Inside a pool robot's filter chamber, a cloth bag flaps about in the current next to a sealed motor case. The case needs moving water round it to shed 36 W, and the bag must not lie against it.

Depths count inward from the chamber wall's outer face, on the motor axis.

- The wall's inner face is at 2.9 and leans 0.6°.
- The case fits a 62 mm square to depth 12, then is 51 to 48 mm round, and ends at 162.
- Four 4.2 mm thread-forming screws at ±44 across, ±22 high come through to depth 15 and hold the drive here; its belts pull 220 N sideways, 40 mm outside the wall.
- A 14.5 mm plug on the lead must pass the far end, on the axis.
- The bag's side lobes begin at depth 18, 39 mm from the axis; its middle lies 37 mm below.
- Room in depth: 185 mm.

Make 4,000 a year.

A perforated box round the case keeps the cloth off and lets the water through. The cloth hardly loads it, so it is polypropylene with 2 mm walls, which shrugs off pool chemicals.

The box measures 71 × 69 mm at the wall and tapers to 60 × 63 mm at 170 mm depth. That leaves at least 4 mm beside the bag's lobes, 2.5 mm to its middle and about 4 mm of water round the case at the far end. Each upright long side has 52 windows, 7.5 mm square. They all face sideways, so one slide on each side of the injection mould forms them.

The top is closed but for a notch in the rim, against the wall, 20 mm wide and 5 mm deep. The highest windows end 19.5 mm above the axis and the roof lies 30 to 32 mm above it, so without the notch air stays under the roof when the robot sinks and keeps about a fifth of the case's girth out of the water. The roof rises toward the wall by 1°, which leads the air to the notch. The mould's two halves form it without another slide.

The flange is cut to the wall's 0.6° lean, so it lies flat. Four bosses stop 16 mm deep, 2 mm short of the lobes, and give the screws about 12 mm of plastic. The belt pull puts 220 × 40 / 88 = 100 N on a pair of them. An 18 mm hole in the end passes the plug.

CAD program (build123d, mm):

```python
"""Motor guard. The origin is on the motor axis at the chamber wall's outer face: X across, Y up, Z outward, so depths are negative."""

import math
from build123d import *

WALL = 3  # nominal, of the filter chamber; the guard's own is GUARD_WALL
DRAFT = 0.6
PUMP_X = 96
BAY_XS = (8, 326)
BAY_W = 198
BAY_Z = 14
MOTOR_Z = 62
MOUNT_Y, MOUNT_Z, GUARD_L = 44, 22, 170
UP = (Align.CENTER, Align.CENTER, Align.MIN)
CUT = Mode.SUBTRACT


def tan(degrees):
    return math.tan(math.radians(degrees))


def pad(w, h, r, z, at=(0, 0)):
    """A rounded rectangle at height z."""
    with BuildSketch(Plane.XY.offset(z)) as sketch:
        with Locations(at):
            RectangleRounded(w, h, r) if r else Rectangle(w, h)
    return sketch.sketch


def block(w, h, r, z0, z1, at=(0, 0), draft=DRAFT, mode=Mode.ADD):
    """A drafted block, w x h at z0 and smaller toward z1."""
    less = abs(z1 - z0) * tan(draft)
    return loft([pad(w, h, r, z0, at), pad(w - 2 * less, h - 2 * less, r and r - less, z1, at)], ruled=True, mode=mode)


def peg(d, z0, z1, draft=DRAFT, mode=Mode.ADD):
    """A round boss or hole at the current locations, d across at z0 and smaller toward z1."""
    less = abs(z1 - z0) * tan(draft)
    with Locations((0, 0, min(z0, z1))):
        if less:
            Cone(*(d / 2, d / 2 - less)[:: 1 if z1 > z0 else -1], abs(z1 - z0), align=UP, mode=mode)
        else:
            Cylinder(d / 2, abs(z1 - z0), align=UP, mode=mode)


def bore(d, z0, z1):
    peg(d, z0, z1, 0, CUT)


def rim_of(face):
    return face.outer_wire().edges()


BAY_IN, BAY_OUT = (x - PUMP_X for x in BAY_XS)
MOUNTS = [(y, z) for y in (-MOUNT_Y, MOUNT_Y) for z in (-MOUNT_Z, MOUNT_Z)]


def bay_walls(wall, z):
    """The filter chamber at height z above the floor: x of the inner end and of the outer end, from the pump's axis, and half width. The outer end is upright outside, for the drive."""
    lean = (z - BAY_Z) * tan(DRAFT)
    return BAY_IN + wall + lean, BAY_OUT - (0.8 * wall + lean * wall / WALL), BAY_W / 2 - wall - lean


GUARD_WALL, GUARD_MID, GUARD_PITCH = 2, -92, 10.5
GUARD_FACE = Plane((0, 0, bay_walls(WALL, MOTOR_Z)[1] - BAY_OUT), z_dir=(0, tan(DRAFT), 1))  # the chamber wall's leaning inner face


def guard_body(wall=0):
    with BuildPart() as body:
        loft([pad(71 - 2 * wall, 69 - 2 * wall, 9 - wall, 0), pad(60 - 2 * wall, 63 - 2 * wall, 12 - wall, wall - GUARD_L)], ruled=True)
        fillet(rim_of(body.faces().sort_by(Axis.Z)[0]), 6 - wall)
    return body.part


with BuildPart() as guard:
    add(guard_body())
    block(2 * MOUNT_Y + 14, 2 * MOUNT_Z + 14, 6, 0, -5.6)
    with Locations(*MOUNTS):
        peg(8.6, -5, -16)
        peg(3.3, 0, -16, mode=CUT)
    add(guard_body(GUARD_WALL), mode=CUT)
    bore(18, -GUARD_L, -GUARD_L + GUARD_WALL)
    block(20, 8, 0, 0, -8.25, (0, 34), mode=CUT)  # notch at the top of the rim, 5 deep from the chamber wall: the air under the roof leaves here
    with BuildSketch(Plane.YZ.offset(-50)):
        with Locations((0, GUARD_MID)):
            with GridLocations(GUARD_PITCH, GUARD_PITCH, 4, 13):
                Rectangle(7.5, 7.5)
    extrude(amount=100, mode=CUT)
    split(bisect_by=GUARD_FACE, keep=Keep.BOTTOM)

result = guard.part
```
